Design the thumb button that works a small switch deep inside a drone's body. All heights are from the top of the switch's plunger, which is 2 mm across and travels 0.25 mm. Going up the same axis there is a 3 mm hole in a deck, from 2.3 to 3.5. Next comes a ring, 6.6 mm inside and 8.6 outside, whose top is at 5.4. Above it is the outer cover's guide, a 7.4 mm bore from 7.5 up to the outer surface at about 9.7. The cover and the deck are joined before the switch is beneath them, so the button must not fall out either way. Tolerances must never hold the switch down. Volume is 20,000 a year.

The switch lies almost 10 mm below the surface, so the button is a cap with a long stem, moulded in one piece of ABS.

- **Cap:** 7 mm across, which leaves 0.2 mm all round in the guide. It stands about flush with the cover.
- **Stem:** 2.2 mm at its tip, so it passes the 3 mm hole freely and meets the whole plunger.
- **Flange:** 9 mm across and 1 mm thick. It passes neither the guide above nor the ring below, which keeps the button captive while the body is open.

With the stem resting on the plunger, the flange has 0.4 mm to lift before it meets the guide. That gap takes up the tolerances, so the cover can't press the switch. Below it there is 0.7 mm to the ring, more than the 0.25 mm stroke. The cap is hollow round the stem, with walls of about 1 mm, so its rim doesn't sink. The middle of its face will, because the solid stem is 2.5 mm thick where it meets the 1 mm face. The button works all the same, but the mould should give the face a grain, which hides most of the mark.

CAD program (FreeCAD, mm):

```python
"""Power button. z = 0 is the top of its flange, 7.1 above the top of the switch's plunger; BUTTON_Z and BOARD_Z are heights in the drone."""

import FreeCAD as App
import Part
from FreeCAD import Vector

THIN_WALL = 1.0
BUTTON_D = 7
BUTTON_FLANGE_D = 9
BUTTON_Z = 45.6
BOARD_Z = 35
BOARD_T = 1.0
SWITCH_H = 1.6
PLUNGER_H = 0.9


def turned(*points):
    """The outline (r, z), revolved about z."""
    outline = [Vector(r, 0, z) for r, z in points]
    face = Part.Face(Part.makePolygon(outline + outline[:1]))
    return face.revolve(Vector(0, 0, 0), Vector(0, 0, 1), 360)


stem_z, top = BOARD_Z + BOARD_T + SWITCH_H + PLUNGER_H - BUTTON_Z, 2.8
button = turned((0, stem_z), (1.1, stem_z), (1.25, top - THIN_WALL), (BUTTON_D / 2 - THIN_WALL, top - THIN_WALL), (BUTTON_D / 2 - THIN_WALL + 0.05, -THIN_WALL), (BUTTON_FLANGE_D / 2, -THIN_WALL),
                (BUTTON_FLANGE_D / 2, 0), (BUTTON_D / 2, 0), (BUTTON_D / 2 - 0.05, top - 0.3), (BUTTON_D / 2 - 0.35, top), (0, top))

result = button
Part.show(result)
```
